At the back of a pool cleaner, a small water jet on a ball can be aimed 20 degrees each way. This part holds the ball, seals it and takes the supply tube.

Datum: the ball's centre, z rearward, in mm. The ball is 18 across and seals on an O-ring, 12.5 × 2, on its front side. A square nut presses it home; its M24 × 1.5 thread covers z −4.1 to 1.5, and inside it nothing may pass z 5.5. The rear grille is an ASA plate from z −7 to −4.5 with a 24.4 hole, and this part is fixed to it for good. In front, a polyurethane tube, 16 × 12, begins at z −14.5 and is held by an ear clamp 7 wide.

Pressure can reach 3 bar. Chlorine and some sun. 20,000 a year.

The grille is ASA, so the socket is too: the two can be welded, and both stand the sun.

A 28 mm flange lies against the front of the plate. At 3 bar the water pushes the ball rearward with about 0.3 MPa × 165 mm² = 50 N. The nut passes that to the thread, and the flange bears on the plate, so the weld is not pulled apart.

The ball sits in a bore with 0.1 to 0.2 mm of room round it. Below it a ledge holds the O-ring, which the ball squeezes by about 0.3 mm; that seals it and keeps its aim. About 1.9 mm of wall remains between bore and thread root.

The tube goes on an 18 mm spigot with two barbs beyond the clamp's seat. Barbs cannot be drawn lengthwise, so the tool splits along the axis, with a slide for each bore. The thread is cut afterwards, free of a parting line.

The part in build123d (millimetres):

```python
"""Jet socket. Holds the thrust jet's ball on an O-ring; M24 x 1.5 outside, a hose barb in front."""

import math
from build123d import *

REAR_Y = 149
TUBE_BORE = 12
BARB = 18
BARB_BORE = 9
CLAMP_W = 7
THRUST_Y = 156.5
BALL_R = 9
SOCKET_THREAD = 24
SOCKET_ROOT = -14
NUT_THREAD_END = 1.5


def outline(corners, grow=0.0, plane=Plane.XY):
    """A face through corners (u, v) or (u, v, radius), grown outward."""
    spots = [Vector(c[0], c[1]) for c in corners]
    sense = math.copysign(1, sum(a.cross(b).Z for a, b in zip(spots, spots[1:] + spots[:1])))
    runs = []
    for k, corner in enumerate(corners):
        come, go = (spots[k] - spots[k - 1]).normalized(), (spots[(k + 1) % len(spots)] - spots[k]).normalized()
        tip = spots[k] + (come + go).cross(Vector(0, 0, sense)) * (grow / (1 + come.dot(go)))
        turn = math.atan2(come.cross(go).Z, come.dot(go))
        if len(corner) > 2 and corner[2] and abs(turn) > 1e-3:
            radius = max(corner[2] + grow * math.copysign(1, turn * sense), 0.3)
            back = radius * math.tan(abs(turn) / 2)
            runs.append((tip - come * back, tip + (go - come).normalized() * (radius / math.cos(turn / 2) - radius), tip + go * back))
        else:
            runs.append((tip,))
    edges = []
    for run, after in zip(runs, runs[1:] + runs[:1]):
        if len(run) == 3:
            edges.append(Edge.make_three_point_arc(*run))
        if (run[-1] - after[0]).length > 1e-5:
            edges.append(Edge.make_line(run[-1], after[0]))
    face = Face(Wire(edges))
    return plane.from_local_coords(face if sense > 0 else -face)


def half_section(corners):
    """Corners (r, z) of a round piece, to revolve about z."""
    return outline(corners, plane=Plane.XZ)


def peg(start, end, diameter, draft=0.0):
    """A cylinder from start to end that narrows by the draft."""
    run = Vector(end) - Vector(start)
    plane = Plane(start, z_dir=run)
    if not draft:
        return Solid.make_cylinder(diameter / 2, run.length, plane)
    return Solid.make_cone(diameter / 2, diameter / 2 - run.length * math.tan(math.radians(draft)), run.length, plane)


def turned(corners, at=(0, 0, 0)):
    return Solid.revolve(half_section(corners), 360, Axis.Z).moved(Location(at))


def barb(root, way=1):
    """A hose spigot along z, with two barbs beyond the clamp's seat."""
    r, first = TUBE_BORE / 2, CLAMP_W + 2.5
    steps = [(0, 0), (r + 0.1, 0), (r + 0.1, first), (r + 0.7, first), (r - 0.1, first + 4), (r + 0.7, first + 4), (r - 0.4, BARB), (0, BARB)]
    return turned([(radius, root + way * z) for radius, z in steps])


def barb_bore(floor, mouth, bore=BARB_BORE):
    """True at the barb's tip, and narrower inward."""
    return peg((0, 0, mouth), (0, 0, floor), bore, 0.55)


r, flange = SOCKET_THREAD / 2, REAR_Y + 0.5 - THRUST_Y
with BuildPart() as socket:
    revolve(half_section([(0, SOCKET_ROOT), (7.4, SOCKET_ROOT), (7.6, flange - 2.8), (14, flange - 2.5), (14, flange - 0.2), (r + 0.04, flange), (r - 0.04, NUT_THREAD_END - 0.6),
                          (r - 1.05, NUT_THREAD_END + 0.4), (r - 1.1, 5), (0, 5)]), Axis.Z)
    add(barb(SOCKET_ROOT, -1))
    revolve(half_section([(0, 5), (BALL_R + 0.22, 5), (BALL_R + 0.12, -4), (8.34, -4), (8.3, -7.3), (5.5, -7.3), (5, -11.5), (0, -11.5)]), Axis.Z, mode=Mode.SUBTRACT)
    add(barb_bore(-11.5, SOCKET_ROOT - BARB), mode=Mode.SUBTRACT)

result = socket.part
```
